- Joins a crawler's tail to its hinged tether coupling, and leads five wires into the hull dry.
- Datum: the hinge axis at its middle; x left, y back, z up.
- Hull: 78 wide, its upright edges rounded by 4; flat face at y = −26, 70 wide, z = −34.5 to 29.5. M5 threads at (±29.5, ±19); 16 mm wire port at (0, 0); fill valve at (12, 22), 11 across flats.
- Knuckle: 28 wide, swings from 10° below level to 90° up, and needs a flat stop at y = −14.
- Right pivot: solid pin, 8 × 14.
- Left pivot: hollow pin, 12 outside, 7 bore, flange 14 × 1 with its inner face at x = 19.5.
- Wires: 1.3 mm each, out through the hollow pin, bend radius 6. They are drawn in by hand, one bend at a time.
- Load: 1,000 N, up to 30° aside, acting 28 from the hinge axis.
- Sewage, 10 m deep; 120 a year.

The wires, more than the pull, decide this shape. I mill it from 303 stainless bar in four set-ups.

Two ears stand 28.2 apart on a 12 mm foot, whose face is the knuckle's stop. The right ear is 8 thick and holds the solid pin. The left one is 20.9, because it takes the hollow pin, its flange and the wires' turn. A 7 mm hole at x = 24.5 leads forward to a channel in the foot, 16 wide and 6 deep, which ends over the hull's port with a cord groove round it. An M16 × 1.5 opening in the ear's end lets a hook reach the bend; a plug closes it.

The foot is 28 high in the middle and clears the valve by 1.6. Four lugs reach out to the screws.

Pulled 30° aside, the right pin takes about 1.1 kN, 7 mm inside its ear's middle. That bends the 20 × 8 mm beside the hole with 36 MPa.

The part in FreeCAD (millimetres):

```python
"""Tow yoke. Its origin is the hinge; the knuckle stops on its face, with its heel and upright. The cores come through its left ear, where a plug lets a hook reach them."""

import math

import FreeCAD as App
import Part
from FreeCAD import Vector


def corners(a, b):
    return [(i * a, j * b) for i in (-1, 1) for j in (-1, 1)]


def symmetric(half):
    """A whole outline from its half at x > 0."""
    return [*half, *[(-x, *rest) for x, *rest in half[::-1]]]


CLEARANCE = {2: 2.4, 2.5: 2.9, 3: 3.4, 4: 4.5, 5: 5.5}
LEAD = 0.5  # lead-in of seats and shaft ends
TIGHT = 0.02
BIG_CORD = (1.5, 2, 1.15, 3)
PORT_D = 16
YOKE_T = 12
YOKE = (70, 28)
YOKE_SCREWS = corners(29.5, 19)
YOKE_LUG = 11
EAR_T = 8
KNUCKLE = 28
WIRE_WAY = 7
HOLLOW_D = 12
FLANGE_ROOM = 14.5
PITCH_PIN_X = 19.5
EAR_WAY_X, EAR_PLUG, YOKE_CHANNEL = 24.5, (16, 1.5, 6), 6  # the plug's thread, pitch and length; the channel's depth
HINGE_PIN = (8, 14)
LEFT = Vector(1, 0, 0)
RIGHT = Vector(-1, 0, 0)
BACK = Vector(0, 1, 0)
FRONT = Vector(0, -1, 0)


def outline(points, plane):
    """A face through (x, y) corners; a third number rounds that corner."""
    spots = [plane.multVec(Vector(p[0], p[1], 0)) for p in points]
    count = len(points)
    turns = []
    for i, point in enumerate(points):
        spot = spots[i]
        if len(point) < 3:
            turns.append((spot,))
            continue
        radius = point[2]
        before = (spots[i - 1] - spot).normalize()
        after = (spots[(i + 1) % count] - spot).normalize()
        angle = before.getAngle(after) / 2
        length = radius / math.tan(angle)
        middle = (before + after).normalize() * (radius / math.sin(angle) - radius)
        turns.append((spot + before * length, spot + middle, spot + after * length))
    edges = []
    for i, turn in enumerate(turns):
        if len(turn) == 3:
            edges.append(Part.Arc(*turn).toShape())
        edges.append(Part.LineSegment(turn[-1], turns[(i + 1) % count][0]).toShape())
    return Part.Face(Part.Wire(edges))


def slot(a, b, width, plane):
    """A slot between the centres a and b."""
    a, b = Vector(*a, 0), Vector(*b, 0)
    along = (b - a).normalize() * (width / 2)
    side = Vector(-along.y, along.x, 0)
    p = [plane.multVec(v) for v in (a + side, a - along, a - side, b - side, b + along, b + side)]
    return Part.Face(Part.Wire([
        Part.Arc(p[0], p[1], p[2]).toShape(),
        Part.LineSegment(p[2], p[3]).toShape(),
        Part.Arc(p[3], p[4], p[5]).toShape(),
        Part.LineSegment(p[5], p[0]).toShape(),
    ]))


def bore(place, way, d, depth, lead=0.0):
    """A bore into a face that looks that way."""
    hole = Part.makeCylinder(d / 2, depth, place, way * -1)
    if lead:
        hole = hole.fuse(Part.makeCone(d / 2 + lead, d / 2, lead, place, way * -1))
    return hole


YOKE_FACE = -KNUCKLE / 2 - 0.05
YOKE_FOOT = App.Placement(Vector(0, -KNUCKLE / 2 - YOKE_T, 0), App.Rotation(Vector(1, 0, 0), 90))


def yoke_channel(by=0):
    """From the left ear's wire way to the hull's port, grown by that much."""
    return slot((0, 0), (EAR_WAY_X - WIRE_WAY / 2, 0), PORT_D + 2 * by, YOKE_FOOT)


def ear_plane(x):
    """The plane across the hinge at x, with its own x along y."""
    return App.Placement(Vector(x, 0, 0), App.Rotation(Vector(1, 1, 1), 120))


reach, half, top = KNUCKLE / 2, YOKE[0] / 2, YOKE_SCREWS[-1][1] + YOKE_LUG / 2
lug = [(half - YOKE_LUG, YOKE[1] / 2, 6.2), (half - YOKE_LUG, top, 4), (half, top, 4)]
plate = outline(symmetric([*lug, *[(x, -z, radius) for x, z, radius in lug[::-1]]]), YOKE_FOOT)
plate = plate.extrude(BACK * (reach + YOKE_T + YOKE_FACE))

ear = [(YOKE_FACE, -YOKE[1] / 2), (reach, -YOKE[1] / 2, reach - 0.5), (reach, YOKE[1] / 2, reach - 0.5), (YOKE_FACE, YOKE[1] / 2)]
left_ear = outline(ear, ear_plane(reach + 0.1)).extrude(LEFT * (half - reach - 0.1))
right_ear = outline(ear, ear_plane(-reach - 0.1)).extrude(RIGHT * EAR_T)
yoke = plate.multiFuse([left_ear, right_ear]).removeSplitter()

groove = yoke_channel(BIG_CORD[3] + BIG_CORD[1] / 2).extrude(BACK * BIG_CORD[2])
groove = groove.cut(yoke_channel(BIG_CORD[3] - BIG_CORD[1] / 2).extrude(BACK * BIG_CORD[2]))

ear_face = Vector(half, 0, 0)
cuts = [
    bore(Vector(-reach - 0.1 - EAR_T, 0, 0), RIGHT, HINGE_PIN[0] - TIGHT, EAR_T, LEAD),
    bore(ear_face, LEFT, EAR_PLUG[0], EAR_PLUG[2] + 1.5),
    bore(ear_face, LEFT, FLANGE_ROOM, half - PITCH_PIN_X),
    bore(ear_face, LEFT, HOLLOW_D, half),
    yoke_channel().extrude(BACK * YOKE_CHANNEL),
    groove,
    bore(Vector(EAR_WAY_X, -reach - YOKE_T + YOKE_CHANNEL, 0), FRONT, WIRE_WAY, reach + YOKE_T - YOKE_CHANNEL),
]
cuts += [bore(Vector(x, YOKE_FACE, z), BACK, CLEARANCE[5], YOKE_T) for x, z in YOKE_SCREWS]
for tool in cuts:
    yoke = yoke.cut(tool)

result = yoke.removeSplitter()
Part.show(result)
```
